Each rear wheel of a small robot hangs on its gearmotor's shaft, and this part holds the gearmotor between two horizontal plates. The kit uses two, so 4,000 a year.

Heights are from the lower plate's top face, in mm; "in" is toward the robot's middle from the plates' edge.

- The plates are 55 apart. M3 screws come through the upper one at 9 in, on the shaft's centre line, and through the lower one at 9 in, 11 to either side.
- Gearbox: 37 across, its axis 23 up, its face 2 in from the edge and its body running inward. Six M3 threads on a 31 circle, two of them level with its axis.
- Shaft 16 up, in a boss 12 across and 6 long.
- The wheel puts 66 N upward on the shaft, up to 39.5 outside the gearbox's face, and 1.0 N m of torque. It also takes up to 25 N sideways at the floor, 40 below the shaft.
- Dry indoor use.

A C of 2 mm 5052-H32 sheet, laser-cut, bent twice and anodised, joins both plates and gives the gearbox a flat wall.

The wheel's moment is at most 66 × 39.5 + 25 × 40 = 3.6 N m. Even if the section beside the boss hole, 32.7 mm wide, took all of it, it would see 165 MPa against a yield of 193.

The wall is 45 mm wide. The legs are 16 mm long and point inward, round the gearbox, which clears the start of the lower bend by 0.5 mm.

Two millimetres of sheet hold only four turns of M3 thread, so the legs have 4.2 mm holes for press-in nuts. These holes lie 2.9 mm from the bends and are drilled after bending. The lower pair stands to either side of the gearbox's lowest point, which gives the screw ends room.

A 12.3 mm hole passes the boss, and all six gearbox screws are used.

CAD program (FreeCAD, mm):

```python
"""Motor bracket.

The origin is on the wall's outer face, 11.5 straight above the shaft's centre line and 27.5 above the lower plate's top face; y points up and z in.
Heights named _Z are from the ground under the wheels; FLOOR_Z is the lower plate's top face.
"""

from math import cos, radians, sin

import FreeCAD as App
import Part
from FreeCAD import Vector

SHEET, BEND_R = 2, 2
BEND_OUT = SHEET + BEND_R
M3_CLEAR = 3.4
CLINCH_HOLE = 4.2  # for M3 self-clinching nuts
AXLE_Z = 40
BELLY_Z, DECK_GAP = 22, 55
FLOOR_Z = BELLY_Z + SHEET
HALF_WIDTH = 77.5
CORNER_R = 1
EDGE_X = 68.5
SHAFT_OFFSET = 7
BOSS_HOLE = 12.3
MOTOR_CIRCLE = 31
SIX_HOLES = [(MOTOR_CIRCLE / 2 * cos(radians(a)), SHAFT_OFFSET + MOTOR_CIRCLE / 2 * sin(radians(a))) for a in (60, 120, 240, 300, 0, 180)]
BRACKET_LEG = 16
MOTOR_BRACKET_W, MOTOR_BRACKET_PITCH = 45, 22
BRACKET_MID_Z = FLOOR_Z + DECK_GAP / 2


def bend_block(width, inset, radius):
    """A block inset from the bracket's outer faces, its two bottom edges along x rounded."""
    block = Part.makeBox(width, DECK_GAP - 2 * inset, BRACKET_LEG - inset, Vector(-width / 2, inset - DECK_GAP / 2, inset))
    edges = [e for e in block.Edges if abs(e.CenterOfMass.x) < 0.01 and abs(e.CenterOfMass.z - inset) < 0.01]
    return block.makeFillet(radius, edges)


def leg_nuts(pitch, inset):
    """One nut inside a bracket's upper leg, two inside its lower one."""
    y = DECK_GAP / 2 - SHEET
    return [Vector(0, y, inset), Vector(pitch / 2, -y, inset), Vector(-pitch / 2, -y, inset)]


MOTOR_BRACKET_NUTS = leg_nuts(MOTOR_BRACKET_PITCH, HALF_WIDTH - EDGE_X)

bracket = bend_block(MOTOR_BRACKET_W, 0, BEND_OUT).cut(bend_block(MOTOR_BRACKET_W, SHEET, BEND_R))

# The corners at the legs' free ends
corners = [e for e in bracket.Edges if e.CenterOfMass.z > BRACKET_LEG - 0.01 and e.Length < SHEET + 0.01]
bracket = bracket.makeFillet(2 * CORNER_R, corners)

shaft = Vector(0, AXLE_Z - BRACKET_MID_Z, 0)
holes = [Part.makeCylinder(BOSS_HOLE / 2, SHEET, shaft)]
holes += [Part.makeCylinder(M3_CLEAR / 2, SHEET, shaft + Vector(x, y, 0)) for x, y in SIX_HOLES]
holes += [Part.makeCylinder(CLINCH_HOLE / 2, SHEET, nut, Vector(0, nut.y, 0)) for nut in MOTOR_BRACKET_NUTS]

result = bracket.cut(holes).removeSplitter()
Part.show(result)
```
